A camera gimbal's pan and roll motors each need a housing that holds the motor square, shields its turning bell and carries an end stop. One design serves both places: two per gimbal, 400 a year.

Datum: the face on which the motor sits, and its axis. Sizes in mm.
- Motor: 28 across, 13 long. The first 5 stand still; the rest turns and is 27.8 across. Four M2 threads on a 13 circle, at 45°.
- Behind: a support with a bore of 8 or 8.2. The motor's screws come through it.
- Leads pass along the axis, in one place inside a bush 5.96 across.
- Stop: a 1.5 × 8 dowel at radius 15.5, its tip 14.5 ahead of the datum, in a neighbour's track. That neighbour turns, and its face is at 13.
- A rear cover takes two M2 screws, 23 apart, on a line through the axis at right angles to the dowel's direction.

Peak torque is 0.06 N m; a hand may push against the stop. Outdoors.

Nearly everything here is concentric, so the cup is turned from 6061 bar and anodised.

The floor is 3 thick, enough for seven turns of M2 thread for the cover's screws. A spigot of 7.96 behind it centres the cup in the support. The motor's screws pass through 2.2 holes and clamp support, cup and motor together.

Inside, the first 2 mm above the floor is bored 28.1 and centres the still part of the motor. From there the bore opens to 28.5 and leaves 0.35 round the turning bell.

The wall ends 12.5 from the motor's seat, so the turning neighbour clears the rim by 0.5. At 34 outside, the wall is 2.75 thick, because it has to hold the dowel. The dowel is bonded in a 1.55 hole, 6 deep, with 2 standing out. A 6 mm centre hole takes the leads and their bush. The screw and dowel holes are drilled in a jig.

CAD program (CadQuery, mm):

```python
"""Motor cup. Houses the pan motor, and the roll motor; its back is z = 0."""

import math
import cadquery as cq

M2_CLEAR = 2.2
DRIVE_PCD = 13
PILOT_D, PILOT_H, PILOT_PLAY = 8, 1, 0.04
CUP_D, CUP_L = 34, 15.5
CUP_FLOOR, CUP_BORE, CUP_SEAT, CUP_SEAT_L, CUP_HOLE, CUP_TAPS = 3, 28.5, 28.1, 2, 6, 23
STOP_AT = 15.5
STOP_L = 8
STOP_OUT = 2
STOP_HOLE = 1.55


def on_arm(angle, along, across=0):
    """x and y of a place, measured along and across a line that leaves the axis at that angle."""
    c, s = math.cos(math.radians(angle)), math.sin(math.radians(angle))
    return along * c - across * s, along * s + across * c


DRIVE_HOLES = [on_arm(angle, DRIVE_PCD / 2) for angle in (45, 135, 225, 315)]

cup = (
    cq.Workplane("XY")
    .circle(CUP_D / 2)
    .extrude(CUP_L)
    .edges("%CIRCLE")
    .chamfer(0.3)
    .faces("<Z")
    .workplane(origin=(0, 0, 0))
    .circle(PILOT_D / 2 - PILOT_PLAY / 2)
    .extrude(PILOT_H)
)
cup = (
    cup.faces(">Z")
    .workplane(origin=(0, 0, CUP_L))
    .cboreHole(CUP_SEAT, CUP_BORE, CUP_L - CUP_FLOOR - CUP_SEAT_L, CUP_L - CUP_FLOOR)
    .pushPoints([(0, 0)])
    .hole(CUP_HOLE)
    .pushPoints(DRIVE_HOLES)
    .hole(M2_CLEAR)
    .pushPoints([(-CUP_TAPS / 2, 0), (CUP_TAPS / 2, 0)])
    .hole(2)
    .pushPoints([(0, STOP_AT)])
    .hole(STOP_HOLE, STOP_L - STOP_OUT)
)

result = cup
```
